A hydraulic motor drives a gearbox through this part, and a multi-disc brake grips it when the machine stands. Positions are from the motor's flange face. The motor's shaft, 25 mm, has a shoulder at 13.7 mm and ends at 54 mm. The gearbox's input shaft, also 25 mm, begins at 54.3 mm. Each has a key 8 × 7 × 32, centred at 34 and 88 mm. Six friction discs with 30 internal teeth, module 1.5, slide on this part between 79.5 and 106.5 mm. Around it are disc springs and a piston, with a bore of 40 mm at the narrowest up to 49 mm and 50 mm beyond. At 108.5 mm a backing plate with a 42 mm bore ends this room. The motor gives 150 N m and the brake holds 220, in oil, at up to 1,000 rpm. The yearly quantity is 400.

One sleeve joins both shafts and carries the discs, so the brake holds the gearbox even with the motor taken off, provided the sleeve stays in place. Only the motor shaft's shoulder keeps it there: without it the sleeve can slide 29 mm toward the motor, and its teeth then leave all six discs. So chock the machine before the motor is drawn off. The sleeve is 94 mm long and starts 0.3 mm from the motor shaft's shoulder.

The room around it sets two diameters. The body is 39 mm, to pass the 40 mm bore. The toothed end is 48 mm over its 30 teeth, inside the 50 mm bore. Those teeth are 30 mm long and run under all six discs, so the discs can slide as they wear.

The keys decide the material. At 220 N m a key pushes with 17.6 kN on about 72 mm² of keyway wall, or 245 MPa, and only 3.7 mm of steel remain above the keyway. I take 42CrMo4.

The sleeve is turned from bar and its teeth are hobbed from the open end. One keyway runs the whole length, so a single broaching pass serves both keys and lines them up.

The part in build123d (millimetres):

```python
"""Brake coupling. Keyed to the motor and to the gearbox's input shaft; the friction discs slide on its splines.
z points toward the gearbox; the motor's flange face is at z = -86."""

import math
from build123d import *

LEAD = 1  # lead-in chamfer
MODULE = 2.5
BACKLASH = 0.12
PACK_Z = -6.5
DISCS = 6
DISC_T = 2.5
BRAKE_PLATE_T = 2
COUPLING_D, COUPLING_IN, HUB_MODULE, HUB_TEETH, HUB_L = 39, -72, 1.5, 30, 30
SHAFT_D = 25
KEY_W = 8
KEYWAY_TOP = 15.8
PACK_END = PACK_Z + DISCS * DISC_T + (DISCS + 1) * BRAKE_PLATE_T
UP = (Align.CENTER, Align.CENTER, Align.MIN)


def polar(r, angle):
    return r * math.cos(math.radians(angle)), r * math.sin(math.radians(angle))


def chamfered(points):
    """The corners of an outline; a third number is that corner's chamfer."""
    out = []
    for k, p in enumerate(points):
        if len(p) == 2:
            out.append(p)
            continue
        for q in (points[k - 1], points[(k + 1) % len(points)]):
            step = p[2] / math.dist(p[:2], q[:2])
            out.append((p[0] + (q[0] - p[0]) * step, p[1] + (q[1] - p[1]) * step))
    return out


def outline(points, plane=Plane.XY):
    """A closed sketch; a third number is that corner's radius."""
    turn = sum(a[0] * b[1] - a[1] * b[0] for a, b in zip(points, [*points[1:], points[0]]))
    with BuildSketch() as sketch:
        Polygon(*[p[:2] for p in points[::1 if turn > 0 else -1]], align=None)
        for p in points:
            if len(p) == 3:
                fillet(sketch.vertices().sort_by_distance((p[0], p[1], 0))[0], p[2])
    return plane * sketch.sketch


def half_section(points):
    """Radius and height of a turned piece, to be revolved about z."""
    return outline(chamfered(points), Plane.XZ)


def flank(teeth, module, shift, backlash, root, tip, steps=6):
    """Radius and half angle along one flank of a 20 degree involute tooth, from the root up."""
    pressure, pitch = math.radians(20), module * teeth / 2
    base = pitch * math.cos(pressure)
    involute = lambda r: math.sqrt(max((r / base) ** 2 - 1, 0)) - math.acos(min(base / r, 1))
    half = (module * (math.pi / 2 + 2 * shift * math.tan(pressure)) - backlash) / (2 * pitch) + involute(pitch)
    start = max(base, root)
    return [(r, math.degrees(half - involute(r))) for r in [root] * (root < base) + [start + (tip - start) * (k / steps) ** 1.4 for k in range(steps + 1)]]


def gear(teeth, module, shift, backlash, z, root=None, tip=None):
    """A spur gear's outline at height z, with a tooth on +x."""
    root, tip = root or module * (teeth / 2 - 1.25 + shift), tip or module * (teeth / 2 + 1 + shift)
    side, step = flank(teeth, module, shift, backlash, root, tip), 360 / teeth
    radial = side[0][1] == side[1][1]
    with BuildSketch(Plane.XY.offset(z)) as sketch:
        with BuildLine():
            for k in range(teeth):
                for way in (-1, 1):
                    points = [polar(r, k * step + way * a) for r, a in side]
                    if radial:
                        Line(*points[:2])
                    Spline(*points[radial:])
                ThreePointArc(*[polar(tip, k * step + way * side[-1][1]) for way in (-1, 0, 1)])
                ThreePointArc(polar(root, k * step + side[0][1]), polar(root, (k + 0.5) * step), polar(root, (k + 1) * step - side[0][1]))
        make_face()
    return sketch.sketch


def tip_d(teeth, shift, module=MODULE):
    return module * (teeth + 2 + 2 * shift)


def toothed(teeth, shift, low, high, module=MODULE):
    """The gaps that the hob cuts out of a blank between two heights."""
    with BuildPart(mode=Mode.PRIVATE) as gaps:
        with Locations((0, 0, low)):
            Cylinder(tip_d(teeth, shift, module) / 2 + 1, high - low, align=UP)
        extrude(gear(teeth, module, shift, BACKLASH, low, tip=tip_d(teeth, shift, module) / 2 + 0.1), high - low, dir=(0, 0, 1), mode=Mode.SUBTRACT)
    return gaps.part


COUPLING_OUT = PACK_END - 0.5


def coupling_section():
    r = tip_d(HUB_TEETH, 0, HUB_MODULE) / 2
    return [(SHAFT_D / 2, COUPLING_IN, LEAD), (COUPLING_D / 2, COUPLING_IN, LEAD), (COUPLING_D / 2, COUPLING_OUT - HUB_L), (r, COUPLING_OUT - HUB_L, LEAD / 2), (r, COUPLING_OUT, LEAD), (SHAFT_D / 2, COUPLING_OUT, LEAD)]


with BuildPart() as coupling:
    revolve(half_section(coupling_section()), Axis.Z)
    add(toothed(HUB_TEETH, 0, COUPLING_OUT - HUB_L, COUPLING_OUT, HUB_MODULE), mode=Mode.SUBTRACT)
    with Locations((KEYWAY_TOP / 2, 0, COUPLING_IN)):
        Box(KEYWAY_TOP, KEY_W, COUPLING_OUT - COUPLING_IN, align=UP, mode=Mode.SUBTRACT)

result = coupling.part
```
